Job: carry a holding brake's torque from its friction disc to a motor shaft, while leaving the disc free to slide 0.2 mm along the axis.

Distances run rearward from the shaft's shoulder.

- The shaft seat is 7.98 mm in diameter. A 2 mm wide, 6 mm long round-ended key stands 0.8 mm proud of it, from 0.1 to 6.1 mm.
- A non-turning plate with a 14 mm bore surrounds the hub up to 2.5 mm.
- The disc lies from 2.5 to 5.5 mm. It is moulded friction compound and its inside is shaped to suit this hub, within 30 mm diameter.
- The next part on the shaft begins at 6.3 mm.
- The hub is pushed on from the rear, through a disc that is already in place. Retaining compound fixes it on the seat without play, and the key carries the torque.
- Torque is up to 1.92 N m either way. Play at the disc should stay near 0.6 degrees.
- Production is 20,000 a year, in dry dust.

A short toothed part at 20,000 a year suits pressing and sintering: the die forms spline and keyway together, and only the bore needs sizing afterwards.

The front 3 mm is a plain 13.2 mm nose, which turns inside the fixed plate with 0.4 mm of clearance. Behind it stand twelve straight-sided teeth, 2.3 mm wide, from 16.4 to 19.8 mm diameter. At about 9 mm radius, 1.92 N m is 213 N, or 18 N a tooth, which spares the softer disc. The large diameter also keeps the angle small for a given sliding play. Corners have 0.4 mm radii, and the teeth begin with a 0.3 mm lead-in that finds the disc from the rear.

The bore is 8 mm. Its keyway clears the key's top by 0.2 mm and leaves 1.5 mm of wall in the nose. At 6 mm long, the hub ends 0.3 mm before its neighbour.

The part in CadQuery (millimetres):

```python
"""Brake hub."""

import math
import cadquery as cq

FIT = 0.03  # side play of the key in its keyway
HUB_SEAT_D = 8
HUB_KEY_W = 2
HUB_KEY_DEPTH = 1.2
STEP_CHAMFER = 0.3
SPLINES, SPLINE_ROOT_D, SPLINE_TIP_D, SPLINE_W, SPLINE_R = 12, 16.4, 19.8, 2.3, 0.4
HUB_L, HUB_NOSE_D, HUB_NOSE_L = 6, 13.2, 3


def polar(radius, angle):
    return radius * math.cos(math.radians(angle)), radius * math.sin(math.radians(angle))


def turned(point, angle):
    c, s = polar(1, angle)
    return point[0] * c - point[1] * s, point[0] * s + point[1] * c


def level(z, sketch):
    return sketch.moved(cq.Location((0, 0, z)))


def spline_outline(flanks=0, radial=0):
    """The hub's straight-sided teeth, grown on each flank and along the radius."""
    half = SPLINE_W / 2 + flanks
    root = math.sqrt((SPLINE_ROOT_D / 2 + radial) ** 2 - half ** 2)
    tip = SPLINE_TIP_D / 2 + radial
    tooth = [(root, -half), (tip, -half), (tip, half), (root, half)]
    points = [turned(c, 360 * k / SPLINES) for k in range(SPLINES) for c in tooth]
    return cq.Sketch().polygon([*points, points[0]]).vertices().fillet(SPLINE_R).reset()


def hub_bore(d=HUB_SEAT_D):
    key_reach = HUB_SEAT_D / 2 + HUB_KEY_W - HUB_KEY_DEPTH + 0.2
    keyway = cq.Workplane("XY").box(key_reach, HUB_KEY_W + FIT, HUB_L, centered=(False, True, False))
    return cq.Workplane("XY").circle(d / 2).extrude(HUB_L).union(keyway)


def hub_blank():
    """A nose that passes the non-turning plate, and the spline with a lead-in that ends in a flat."""
    flat, teeth = STEP_CHAMFER / 2, HUB_NOSE_L + STEP_CHAMFER
    nose = cq.Workplane("XY").circle(HUB_NOSE_D / 2).extrude(HUB_NOSE_L)
    lead_in = (
        cq.Workplane("XY")
        .placeSketch(*[
            level(z, spline_outline(-inset, -inset))
            for z, inset in ((HUB_NOSE_L, flat + STEP_CHAMFER), (teeth, flat))
        ])
        .loft(ruled=True)
    )
    spline = cq.Workplane("XY", origin=(0, 0, teeth)).placeSketch(spline_outline()).extrude(HUB_L - teeth)
    return nose.union(lead_in).union(spline)


result = hub_blank().cut(hub_bore())
```
